A steel stop pin on a robot's swivel strikes rubber-like buffers at the ends of its travel. The pin needs a smooth, replaceable skin where it touches them.

- Pin: shank 26 mm across and 31 mm long below a 34 mm collar. Where shank meets collar, a 1 mm cone widens it to 28 mm.
- Buffer: polyurethane, 45 mm across. It touches the pin from about 2.5 mm below the collar down to the sleeve's end.
- Outside diameter 30 mm, which fixes the angle of contact; the sleeve should cover the end of the shank.
- Force: 7.4 kN when the drive pushes at peak torque. A runaway gives about 69 kN, after which the sleeve may be scrapped.
- It must stay on without loose parts, hanging downward, in dust and coolant splash.
- Yearly need: 400.

Acetal slides easily on polyurethane, does not rust and turns cleanly from bar. At 400 a year a mould would not pay.

With 30 mm outside on a 26 mm shank, the wall is about 2 mm. The bore is 25.7 mm, so the sleeve is pressed on with 0.3 mm of interference. That stretches it by 1.2%, roughly 33 MPa or half of what acetal bears, and holds it without screw or glue. The outside grows to about 30.3 mm, which shifts the contact by only 0.03° of the swivel's turn.

A lighter press does not last. Stretched acetal loses about half its grip over months, and the sleeve outgrows the steel by about 0.0025 mm per °C. Of 0.1 mm of interference, the worth of 0.05 mm is left; some 20 °C of warming then frees the sleeve, and it can drop off. Of 0.3 mm, the worth of 0.15 mm is left, and the settled sleeve holds through nearly 60 °C of warming.

A 1.2 mm chamfer at the mouth of the bore guides it onto the shank and clears the cone under the collar. The sleeve is 32 mm long and reaches 1 mm past the pin, so the buffer never meets a steel edge.

At peak drive torque the contact carries 7,400 / (30 × 29.5) = 8 MPa, which acetal bears easily. A runaway gives about 78 MPa and crushes it, as the brief allows.

The model, in CadQuery:

```python
"""Stop sleeve, drawn upside down: the end that meets the collar lies on z = 0."""

import cadquery as cq

PIN_SHANK = 26
SLEEVE_D, SLEEVE_L, SLEEVE_TIGHT = 30, 32, 0.3  # about half of the interference is left once the acetal has settled

SLEEVE_R = (PIN_SHANK - SLEEVE_TIGHT) / 2

# (radius, z)
result = (
    cq.Workplane("XZ")
    .polyline(
        [
            (SLEEVE_D / 2 - 0.5, 0),
            (SLEEVE_D / 2, 0.5),
            (SLEEVE_D / 2, SLEEVE_L - 1),
            (SLEEVE_D / 2 - 1, SLEEVE_L),
            (SLEEVE_R, SLEEVE_L),
            (SLEEVE_R, 1.2),
            (SLEEVE_R + 1.2, 0),
        ]
    )
    .close()
    .revolve(360, (0, 0, 0), (0, 1, 0))
)
```
